At the back of each of a drone's two booms, a tube carries a removable fin and half the tailplane. Measured from its front end, it slides 115 mm into a socket of 32.3 mm bore in the boom and is held there by a horizontal M5 cross bolt at 60 mm; the fin's own parts are bonded on in 32.2 mm bores, at 115 to 137 mm and from 390 mm to a stop at 455 mm. With the controls hard over at cruise speed, it sees about 55 N·m of bending where it leaves the boom and 21 N·m of twist. The fin must come off with hand tools after months outdoors; 80 tubes a year.

Bending and twist together, in a part that slides in and out, call for a round tube. I take drawn 6061 of 32 mm outside diameter, which suits both bores, saw it to 455 mm and drill it in a jig.

A 1 mm wall is enough. Its section modulus is about 730 mm³, so 55 N·m gives 75 MPa against a yield of 276, and the twist adds about 15 MPa of shear.

The 5.1 mm cross hole is 60 mm from the front end, well inside the socket and away from the highest bending. If the bolt took all the twist, each wall would carry 660 N, or about 130 MPa in bearing, so the wall shouldn't go much thinner. Anodising keeps the tube from corroding in its socket.

CAD program (FreeCAD, mm):

```python
"""Tail tube."""

import FreeCAD as App
import Part
from FreeCAD import Vector

IN = Vector(-1, 0, 0)
TAIL_TUBE_D = 32
TAIL_TUBE_WALL = 1
TAIL_TUBE_Y = (2130, 2585)
TAIL_BOLT_Y = 2190
TAIL_BOLT_BORE = 5.1


def make_tube(d, bore, length):
    return Part.makeCylinder(d / 2, length).cut(Part.makeCylinder(bore / 2, length))


tube = make_tube(TAIL_TUBE_D, TAIL_TUBE_D - 2 * TAIL_TUBE_WALL, TAIL_TUBE_Y[1] - TAIL_TUBE_Y[0])
bolt_at = Vector(TAIL_TUBE_D / 2, 0, TAIL_BOLT_Y - TAIL_TUBE_Y[0])
result = tube.cut(Part.makeCylinder(TAIL_BOLT_BORE / 2, TAIL_TUBE_D, bolt_at, IN))

Part.show(result)
```
